A lighting unit on a prosthetic forearm needs a lid that shows a clean face to the audience.
- Unit: 71 x 31 mm in plan, open on top. Its two ends are arched, 9.5 mm high at the sides and 13 mm in the middle.
- Recess in the forearm: measured from the unit's middle, it reaches 37.8 mm to the rear and 36.2 mm to the front, 17.8 mm to the near side and 16.2 mm to the far side.
- Screws: 2.2 mm, into the unit's near side, 24 mm each way from its middle and 6.5 mm above its base.
- Height over the base: at most 17 mm.
- It carries no load but a hand's grip, and comes off for service.
- Ten are needed each year.

The recess decides the shape. It leaves 2.3 mm beside the unit at the rear and on the near side, but only 0.7 mm at the front and on the far side. A wall of 1.6 mm fits in the first two places and not in the others. So the cover has a roof, one end wall and one long wall, and the unit's own walls close the rest. There the roof overhangs by 0.5 mm and hides the joint.

The roof follows the arch of the unit's ends and rests on them, which brings the top to 14.6 mm. Two 2.4 mm holes in the long wall take the screws, so none shows on top.

PA12 powder printing suits the thin curved shell. It lies show side down, where the skin comes out finer.

The model, in build123d:

```python
"""Box cover."""

from build123d import *

PLAY = 0.2
SMALL_CLEAR = 2.4
BOX_LONG = 71
BOX_WIDE = 31
BOX_HIGH = 9.5
BOX_ARCH = 3.5
COVER_WALL, COVER_LIP = 1.6, 0.5
COVER_SCREWS = (-24, 24)
COVER_SCREW_Z = 6.5
UP = (Align.CENTER, Align.CENTER, Align.MIN)


def arch(y0, y1, rise, x0, x1):
    """A bar along x under the arch of the light box, raised by rise."""
    radius = (BOX_WIDE / 2) ** 2 / (2 * BOX_ARCH) + BOX_ARCH / 2
    with BuildPart() as bar:
        with BuildSketch(Plane.YZ.offset(x0)):
            with Locations((0, BOX_HIGH + BOX_ARCH - radius)):
                Circle(radius + rise)
            with Locations(((y0 + y1) / 2, 0)):
                Rectangle(y1 - y0, 30, align=(Align.CENTER, Align.MIN), mode=Mode.INTERSECT)
        extrude(amount=x1 - x0)
    return bar.part


def cover_screw_frames():
    return [Pos(x, -BOX_WIDE / 2, COVER_SCREW_Z) * Rot(90, 0, 0) for x in COVER_SCREWS]


with BuildPart() as cover:
    add(arch(-BOX_WIDE / 2 - COVER_WALL, BOX_WIDE / 2 + COVER_LIP, COVER_WALL, -BOX_LONG / 2 - COVER_WALL, BOX_LONG / 2 + COVER_LIP))
    add(arch(-BOX_WIDE / 2, BOX_WIDE, 0, -BOX_LONG / 2 - PLAY / 2, BOX_LONG), mode=Mode.SUBTRACT)
    with Locations(*cover_screw_frames()):
        Cylinder(SMALL_CLEAR / 2, COVER_WALL, align=UP, mode=Mode.SUBTRACT)

result = cover.part
```
